- Keeps one propeller of an indoor toy quadcopter off walls. Each craft has four: 400,000 a year.
- Datum: the motor's axis, floor at z = 0, X outward along the arm. Craft's sides lie at 45 degrees to X.
- Propeller: 29.25 mm radius, tips at about z 32.8, lowest blade edge z 30.8.
- Motor pod: 6.05 mm radius, inside the guard's root.
- Bracket: top face at z 18.5, reaching to X 11.7. Two slots, 1.1 wide and 2.4 deep, follow a 6.65 mm radius from 29 to 40 degrees on each side of X.
- One screw, 1.4 x 6 with a 2.7 mm head 1.16 high, at X 8.8. Its pilot runs from z 17.5 to 13.6.
- A flat wall must meet the guard before the blades, from straight ahead to 45 degrees either side.
- 8 N on the outer edge, up, down or inward, must not break it.
- Reach towards either side of the craft: 36.5 mm at most, as the craft is 140 mm wide and its motors stand 67 mm apart.

A wall must find the rim first, so the rim stands level with the blades at z 33 and 35.4 mm radius. It thins from 2.7 mm square to 1.5 x 1.7 mm, and its hooked ends turn in but stay at least 2.5 mm from the tips.

Three spokes run level to 25 mm radius, then sweep up past the blade tips. The middle one is 3.0 mm wide and 3.4 mm deep with its keel. Alone under 8 N its root sees 8 x 23.5 = 188 N mm, about 40 MPa. PP would yield, so the guard is injection moulded in PA6. The narrower side spokes need the rim to share their load; that is to be tested.

Two tongues, 0.8 mm thick and 2 mm deep, drop into the slots and stop the guard turning about its screw. The screw seats at z 20.4, which puts its tip at 14.4, clear of the pilot's end.

The part in build123d (millimetres):

```python
"""Guard."""

import math
from build123d import *

SEAM = 18.5
POD_R = 6.05
SLOT_R, SLOT_WIDTH, SLOT_ANGLES = 6.65, 1.1, (29, 40)
CLEAR = 1.7
COUNTERBORE = 3
GUARD_SCREW_U, GUARD_SCREW_SEAT = 8.8, 20.4
ROOT_IN, ROOT_OUT, ROOT_HALF_ANGLE, ROOT_TOP = POD_R + 0.15, 8.1, 58, 22.1
ROOT_LOBE_R, GUARD_BOSS_R, GUARD_BOSS_TOP = 3.1, 2.3, 22.9
TONGUE_BOTTOM, TONGUE_PLAY = 16.5, 0.15
RIM_Z = 33
RIM_ROWS = [(0, 35.4, 2.7, 2.7), (12, 35.4, 2.65, 2.65), (24, 35.3, 2.45, 2.5), (35, 35.15, 2.15, 2.3), (44, 34.9, 1.8, 2.05),
            (51, 34.6, 1.5, 1.7)]  # angle, radius, width, height
HOOK_HEADING, HOOK_RUN, HOOK_BEND, HOOK_TURN, HOOK_LENGTH = 145, 2.1, 2.6, 52, 1.7
SPOKE_LINE = [(19, 21.1), (25, 21.6), (28.7, 23.2), (31.2, 25.9), (32.9, 29.2), (34, 31.6), (35.2, 32.95)]  # radius, height
SPOKE_FLARE = [(3.4, 0), (2.3, 0.15), (1.3, 0.6), (0, 1.4)]  # way back from the rim's middle, added width
SPOKE_BLEND = 0.7  # at the root
SPOKE_WIDTH, MIDDLE_SPOKE_WIDTH, SPOKE_THICK, SPOKE_ANGLE, SPOKE_FAN = 2.1, 3.0, 1.7, 38.5, -2.2
SPOKE_KEEL, KEEL_LEAN, KEEL_FADE = 1.7, 0.18, (1, 1, 0.95, 0.85, 0.65, 0.35, 0)  # added depth underneath, and its share along the bend


def polar(radius, angle):
    return Vector(radius * math.cos(math.radians(angle)), radius * math.sin(math.radians(angle)))


def turned(*outline, rounds=()):
    """A solid of revolution about Z from (radius, height) corners; rounds: (corner's index, radius)."""
    with BuildPart() as part:
        with BuildSketch(Plane.XZ) as profile:
            Polygon(*outline, align=None)
            for index, radius in rounds:
                fillet(profile.vertices().sort_by_distance((*outline[index], 0))[0], radius)
        revolve(axis=Axis.Z)
    return part.part


def peg(d, root, tip, draft=0.7):
    """A boss or core pin along Z, d across at its tip."""
    return turned((0, root), (d / 2 + abs(tip - root) * math.tan(math.radians(draft)), root), (d / 2, tip), (0, tip))


def bracket_slots(play):
    """For the guard's two tongues, one on each side of the screw."""
    start, end = SLOT_ANGLES
    with BuildSketch() as slots:
        for side in (1, -1):
            SlotArc(Edge.make_three_point_arc(*[polar(SLOT_R, side * angle) for angle in (start, (start + end) / 2, end)]), SLOT_WIDTH - 2 * play)
    return slots.sketch


def spoke_section(plane, width, keel):
    """Flat on top, and narrowing to a keel underneath."""
    top, knee, bottom = SPOKE_THICK / 2, -SPOKE_THICK / 4, -SPOKE_THICK / 2 - keel
    side = [(width / 2, top), (width / 2, knee), (width / 2 - KEEL_LEAN * (knee - bottom), bottom)]
    with BuildSketch(plane) as section:
        Polygon(*side[::-1], *[(-x, y) for x, y in side], align=None)
        levels = section.vertices().group_by(Axis.Y)
        fillet(levels[0] + levels[-1], 0.3)
    return section.sketch


def spoke(angle, width, root):
    """A bar that runs level from the root and sweeps up into the rim, deepest along its level part."""
    way, across = polar(1, angle), polar(1, angle + 90)
    along = lambda r: math.sqrt(r ** 2 - (SPOKE_FAN * way.Y) ** 2) - SPOKE_FAN * way.X
    on_line = lambda r, z: Vector(SPOKE_FAN, 0, z) + way * along(r)
    points = [on_line(r, z) for r, z in [(root + 2 * SPOKE_BLEND, SPOKE_LINE[0][1]), *SPOKE_LINE]]
    curve = Edge.make_spline(points[1:], tangents=(way, (way + Vector(0, 0, 0.35)).normalized()))
    station = lambda t: Plane(curve @ t, x_dir=across, z_dir=curve % t)
    flare = [(1 - back / curve.length, wider) for back, wider in SPOKE_FLARE]
    step = flare[0][0] / (len(KEEL_FADE) - 1)
    level = [spoke_section(Plane(points[0] + (points[1] - points[0]) * k / 3, x_dir=across, z_dir=way), width, SPOKE_KEEL) for k in range(3)]
    bend = [spoke_section(station(k * step), width, SPOKE_KEEL * share) for k, share in enumerate(KEEL_FADE)]
    end = [spoke_section(station(t), width + wider, 0) for t, wider in flare]
    sides = [side for side in (1, -1) if side * angle <= 0]  # a side spoke blends on its inner side only
    foot = [spoke_section(Plane(on_line(root + SPOKE_BLEND * out, points[0].Z) + across * sum(sides) * SPOKE_BLEND * wider / 2, x_dir=across, z_dir=way),
                          width + len(sides) * SPOKE_BLEND * wider, SPOKE_KEEL) for out, wider in ((-0.7, 1), (0.1, 0.4), (1, 0.1), (2, 0))]
    with BuildPart() as part:
        loft(foot)
        loft(level + bend)
        loft(end)
    return part.part


def rim():
    """The arc that fends off walls, thinning toward its hooked ends."""
    def section(at, heading, width, height):
        with BuildSketch(Plane(at + Vector(0, 0, RIM_Z), x_dir=polar(1, heading - 90), z_dir=polar(1, heading))) as oval:
            RectangleRounded(width, height, 0.42 * min(width, height))
        return oval.sketch

    half = [(polar(r, a), a + 90, w, h) for a, r, w, h in RIM_ROWS]
    start, _, width, height = half.pop()
    half.append((start, HOOK_HEADING, width, height))
    arc = [section(Vector(p.X, -p.Y), 180 - heading, w, h) for p, heading, w, h in half[:0:-1]] + [section(*row) for row in half]
    with BuildLine(Plane.XY.offset(RIM_Z)) as path:
        run = PolarLine(start, HOOK_RUN, HOOK_HEADING)
        bend = JernArc(run @ 1, run % 1, HOOK_BEND, HOOK_TURN)
        PolarLine(bend @ 1, HOOK_LENGTH, direction=bend % 1)
    with BuildPart() as hook:
        sweep(arc[-1].face(), path=path.wire())
        fillet(hook.faces().sort_by(Axis.X)[0].edges(), 0.55)
    with BuildPart() as part:
        loft(arc)
        add(hook.part)
        add(hook.part.mirror(Plane.XZ))
    return part.part


def guard_screw_hole():
    with BuildPart() as hole:
        with Locations((GUARD_SCREW_U, 0)):
            add(peg(COUNTERBORE, GUARD_BOSS_TOP, GUARD_SCREW_SEAT))
            add(peg(CLEAR, GUARD_SCREW_SEAT, SEAM))
    return hole.part


tongues = bracket_slots(TONGUE_PLAY)
with BuildPart() as guard:
    with BuildSketch(Plane.XY.offset(SEAM)) as root:
        Circle(ROOT_OUT)
        Polygon((0, 0), polar(20, -ROOT_HALF_ANGLE), polar(20, ROOT_HALF_ANGLE), align=None, mode=Mode.INTERSECT)
        with Locations((GUARD_SCREW_U, 0)):
            Circle(ROOT_LOBE_R)
        fillet([v for v in root.vertices() if 2 < abs(v.Y) < 4], 1)
        Circle(ROOT_IN, mode=Mode.SUBTRACT)
        fillet(root.vertices().sort_by(Axis.X)[:4], 0.3)
    extrude(amount=ROOT_TOP - SEAM)
    with Locations((GUARD_SCREW_U, 0)):
        add(turned((0, ROOT_TOP), (GUARD_BOSS_R + 0.05, ROOT_TOP), (GUARD_BOSS_R, GUARD_BOSS_TOP), (0, GUARD_BOSS_TOP), rounds=[(2, 0.3)]))
    with BuildSketch(Plane.XY.offset(SEAM)):
        add(tongues)
    extrude(amount=TONGUE_BOTTOM - SEAM)
    add(spoke(0, MIDDLE_SPOKE_WIDTH, GUARD_SCREW_U + ROOT_LOBE_R - 0.5))
    add([spoke(side * SPOKE_ANGLE, SPOKE_WIDTH, ROOT_OUT - 0.1) for side in (1, -1)])
    add(rim())
    add(guard_screw_hole(), mode=Mode.SUBTRACT)

result = guard.part
```
